Protect a quadcopter's flight controller from knocks and grass while leaving its connections in reach. The board is 26 x 20 x 0.8 mm and lies on 1 mm foam on a flat table 23 mm wide; a cable tie passes over everything. From the board's centre at table height, x forward and y left, two four-pin headers 10.2 mm wide stand at the ends, from x = 12.1 to 14.6 at y = -3.5, and mirrored through the centre at the rear. Their tops are 4.3 mm high. Their angled pins rise from the board at x = 10.3, reach 3.4 mm high and run out through the headers to x = 21.1, likewise at the rear; other solder pins reach 2.5 mm. Two supply wires enter on the right at x = -10. On the left edge a boot button at x = 9.6 and a status lamp at x = 6 must stay usable. Only one cover is made.

The cover is a thin open box with odd cut-outs, made once, so I print it in PETG with the roof on the bed.

It measures 29 x 23 x 4.6 mm: flush with the table's sides, and 0.3 mm clear of the board all round inside 1.2 mm walls. The roof is 1 mm thick with its underside at 3.6 mm, above the 2.5 mm solder pins and 0.2 mm clear of the headers' pins, which reach 3.4 mm where they bend inside the cover.

The headers are 4.3 mm high and don't fit under that roof. Raising it would make the whole stack taller, so a window at each end cuts through wall and roof round the header, with 0.3 mm play.

A notch 3 mm wide on the right lets in the supply wires. One of 6.4 mm on the left shows both lamp and button, so the board can be put in boot mode and its lamp read with the cover on. The plain roof between the windows takes the tie.

The part in CadQuery (millimetres):

```python
"""Cover."""

import cadquery as cq

TABLE_W = 23
EDGE_R = 0.5
PLAY = 0.3
STACK_X, COVER_L, COVER_T, COVER_WALL, COVER_ROOF = 4, 29, 4.6, 1.2, 1
PITCH = 2.54
HEADER_X = 10.6
HEADER_Y = 3.5
HEADER_SET = 1.5
FEED_X, FEED_W, FEED_T = -6, 3, 3.2  # notch for the 5 V wires; FEED_X and STACK_X (the board's centre) are measured from the middle of the quadcopter
BOOT_X, LAMP_X, BOOT_W = 9.6, 6, 6.4  # from the middle of the stack: boot button, status lamp, and their notch in the cover's left side

room = COVER_T - COVER_ROOF
cavity = cq.Workplane("XY").rect(COVER_L - 2 * COVER_WALL, TABLE_W - 2 * COVER_WALL).extrude(room)
windows = (  # windows for the two pin headers
    cq.Workplane("XY")
    .pushPoints([(s * COVER_L / 2, -s * HEADER_Y) for s in (1, -1)])
    .rect(2 * (COVER_L / 2 - HEADER_X - HEADER_SET + PLAY), 4 * PITCH + 2 * PLAY)
    .extrude(COVER_T)
)
feed_notch = (
    cq.Workplane("XY")
    .center(FEED_X - STACK_X, -TABLE_W / 2)
    .rect(FEED_W, 3 * COVER_WALL)
    .extrude(FEED_T)
)
boot_notch = (
    cq.Workplane("XY")
    .center((BOOT_X + LAMP_X) / 2, TABLE_W / 2)
    .rect(BOOT_W, 3 * COVER_WALL)
    .extrude(FEED_T)
)

cover = (
    cq.Workplane("XY")
    .rect(COVER_L, TABLE_W)
    .extrude(COVER_T)
    .edges("|Z")
    .fillet(EDGE_R)
    .cut(cavity)
    .cut(windows)
    .cut(feed_notch)
    .cut(boot_notch)
)

result = cover
```
